This is the base of a small indoor robot cart of 25 N loaded weight, five a year; it fits between walls 299 x 249 mm apart inside, with a 3 mm rear wall that can be slotted. From the middle, x to the rear, it meets:

- castors at (-129, ±100), four M4 on a 25.4 mm square
- motor brackets, M3 at x = 63 and 101, y = ±84.5 and ±102.5
- motor plugs, 13.9 x 3.9 mm, rising at (82, ±57)
- controller posts, M3 at x = 52 and 112, y = ±45
- two 3 mm ribs at x = ±35, each with three 30 mm tenons 80 mm apart
- 110 mm cleats along all four walls, with 2.9 mm screws at (-35, ±115.5), (15, ±115.5) and (±140.5, ±25)
- a battery, 56 mm along x, at (-92, 0), under two 4.8 mm straps 40 mm apart.

Plywood 6 mm thick will back the castor and motor bolts.

Almost everything bolts or glues to this piece, so hole positions matter more than strength. I laser-cut it from 3 mm MDF, which puts every hole and slot in one cut, and leave it bare for glue. The plywood backing takes the bolt loads, so the sheet itself can stay thin.

Holes are 4.5 mm for M4 and 3.4 mm for M3 and the cleat screws. Rib slots are 30.3 x 3.3 mm, which gives the tenons 0.3 mm of play. The strap slots, 3 x 6 mm, start at the battery's sides so the straps pull straight down. Each motor lead gets an 18 x 8 mm slot that passes its plug.

The full width ends at x = 118, with 4 mm radii. From there a 110 mm tongue, as wide as the rear cleat, runs to the rear wall. Two 30 mm tenons, 60 mm apart, go through that wall and end flush with its outside.

The part in CadQuery (millimetres):

```python
"""Floor."""

import cadquery as cq

BOX_L, BOX_W, BOARD_T = 305, 255, 3
INSIDE_X, INSIDE_Y = BOX_L / 2 - BOARD_T, BOX_W / 2 - BOARD_T
M3_CLEAR, M4_CLEAR = 3.4, 4.5
FLOOR_END = 118
FLOOR_R = 4
RIB_X = 35
TENON_W, TENON_PITCH, TENON_PLAY, TONGUE_TENON_PITCH = 30, 80, 0.3, 60
CLEAT_W = 18
CLEAT_L = 110
CLEAT_X = -10
CLEAT_SCREW_PITCH = 50
LEAD_SLOT_Y, LEAD_SLOT_L, LEAD_SLOT_W = 57, 18, 8  # passes a motor's plug
CASTOR_X = -129
CASTOR_Y = 100
CASTOR_HOLES = 25.4
AXLE_X = 82
TRACK = 280
WHEEL_T = 5
HUB_T = 12
HUB_BORE_L = 10
SHAFT_END = 21
HUB_GAP = SHAFT_END - HUB_BORE_L  # from the motor's face
MOTOR_Y = (TRACK - WHEEL_T) / 2 - HUB_T - HUB_GAP
BRACKET_BOLT_PITCH, BRACKET_BOLT_ROWS = 38, (12, 30)  # rows: behind the motor's face
PACK_X = -92
PACK_W = 56
TIE_PITCH = 40
TIE_SLOT = (3, 6)
PCB_X = AXLE_X
PCB_HOLES_X = 60
PCB_HOLES_Y = 90
SIDES = (-1, 1)  # left, right


def grid(x, y, pitch_x, pitch_y):
    return [(x + i * pitch_x / 2, y + j * pitch_y / 2) for j in SIDES for i in SIDES]


CASTOR_BOLTS = [p for s in SIDES for p in grid(CASTOR_X, s * CASTOR_Y, CASTOR_HOLES, CASTOR_HOLES)]
BRACKET_BOLTS = [(AXLE_X + i * BRACKET_BOLT_PITCH / 2, s * (MOTOR_Y - row)) for s in SIDES for row in BRACKET_BOLT_ROWS for i in SIDES]
CLEATS = [*[(CLEAT_X, s * (INSIDE_Y - CLEAT_W / 2), 0) for s in SIDES], *[(s * (INSIDE_X - CLEAT_W / 2), 0, 90) for s in SIDES]]
CLEAT_SCREWS = [(x, y + i * CLEAT_SCREW_PITCH / 2) if turn else (x + i * CLEAT_SCREW_PITCH / 2, y) for x, y, turn in CLEATS for i in SIDES]
STANDOFFS = grid(PCB_X, 0, PCB_HOLES_X, PCB_HOLES_Y)

floor = (
    cq.Workplane("XY")
    .pushPoints([(-INSIDE_X, 0)])
    .box(INSIDE_X + FLOOR_END, 2 * INSIDE_Y, BOARD_T, centered=(False, True, False))
    .pushPoints([(0, 0)])
    .box(INSIDE_X, CLEAT_L, BOARD_T, centered=(False, True, False))
    .edges("|Z")
    .filter(lambda e: abs(e.Center().x - FLOOR_END) < 1)
    .fillet(FLOOR_R)
    .pushPoints([(INSIDE_X, s * TONGUE_TENON_PITCH / 2) for s in SIDES])
    .box(2 * BOARD_T, TENON_W, BOARD_T, centered=(True, True, False))
)

openings = (
    cq.Workplane("XY")
    .pushPoints(grid(PACK_X, 0, PACK_W + TIE_SLOT[0], TIE_PITCH))
    .rect(*TIE_SLOT)
    .extrude(BOARD_T)
    .pushPoints([(i * RIB_X, j * TENON_PITCH) for i in SIDES for j in (-1, 0, 1)])
    .rect(BOARD_T + TENON_PLAY, TENON_W + TENON_PLAY)
    .extrude(BOARD_T)
    .pushPoints([(AXLE_X, s * LEAD_SLOT_Y) for s in SIDES])
    .slot2D(LEAD_SLOT_L, LEAD_SLOT_W)
    .extrude(BOARD_T)
    .pushPoints(CASTOR_BOLTS)
    .circle(M4_CLEAR / 2)
    .extrude(BOARD_T)
    .pushPoints([*BRACKET_BOLTS, *CLEAT_SCREWS, *STANDOFFS])
    .circle(M3_CLEAR / 2)
    .extrude(BOARD_T)
)

result = floor.cut(openings)
```
